In the cart of a massage robot, this post carries one front corner of the frame under the arm, standing on a steel floor plate; its foot's centre is the datum. A 30 mm wide rail rests on it, whose underside crosses the post's centreline 463.8 mm up and rises 20° toward the rear, and two 30 mm square cross tubes lie against its front face, centred 163 and 353 mm up, while a tray slides past 20 mm inboard of the centreline. It takes 600 N along its length and 75 N sideways at the top, indoors, and 400 are needed a year.

The post mainly has to be straight, easy to join to steel on three sides, and stiff enough sideways. I use 30 × 30 × 2 mm square tube in S235, sawn to length and welded.

Taken as a cantilever, 75 N × 464 mm over a section modulus of 1,865 mm³ gives 19 MPa, and the top moves 0.4 mm. The 600 N on 217 mm² adds under 3 MPa.

The 30 mm width matches the rail, and leaves 5 mm to the passing tray. Its flat front face seats the cross tubes without notching.

The foot is cut square. The top is mitred at 20°, so it meets the rail along its whole edge: 458 mm high at the front face and 469 mm at the rear. There are no holes, so two saw cuts finish the piece.

CAD program (CadQuery, mm):

```python
"""Front upright."""

import math
import cadquery as cq

SHOULDER = (-12, 0, 902)  # where axes 1 and 2 cross
LEAN = 20  # of axis 1, toward the bed
FOOT = 235  # from axis 2 down to the seat
CART_MID = 147.5
CHASSIS_Z = 116
CHASSIS_T = 20
FLOOR = (372, 278, 6)
TUBE = 30
TUBE_WALL = 2
FRAME_X = 163.5
SEAT = (184, 250, 12)


def sin(degrees):
    return math.sin(math.radians(degrees))


def cos(degrees):
    return math.cos(math.radians(degrees))


def tan(degrees):
    return math.tan(math.radians(degrees))


CHASSIS_TOP = CHASSIS_Z + CHASSIS_T
FLOOR_TOP = CHASSIS_TOP + FLOOR[2]


def square_tube(length, wall=TUBE_WALL):
    bore = TUBE - 2 * wall
    outer = cq.Workplane("XY").rect(TUBE, TUBE).extrude(length).edges("|Z").fillet(1.5 * wall)
    inner = cq.Workplane("XY").rect(bore, bore).extrude(length).edges("|Z").fillet(0.5 * wall)
    return outer.cut(inner)


RAIL_DROP = FOOT + SEAT[2] + TUBE / 2  # from axis 2 to the rails' middle


def rail_height(x):
    return SHOULDER[2] + (x - SHOULDER[0]) * tan(LEAN) - RAIL_DROP / cos(LEAN)


def upright_length(side):
    return rail_height(CART_MID + side * FRAME_X) - TUBE / 2 / cos(LEAN) - FLOOR_TOP


def make_upright(side):
    """side -1: front; side 1: rear. Its top is mitred under the rail."""
    length = upright_length(side)
    mitre = cq.Plane(origin=(0, 0, length), xDir=(cos(LEAN), 0, sin(LEAN)), normal=(-sin(LEAN), 0, cos(LEAN)))
    waste = cq.Workplane(mitre).rect(3 * TUBE, 3 * TUBE).extrude(2 * TUBE)
    return square_tube(length + TUBE).cut(waste)


result = make_upright(-1)
```
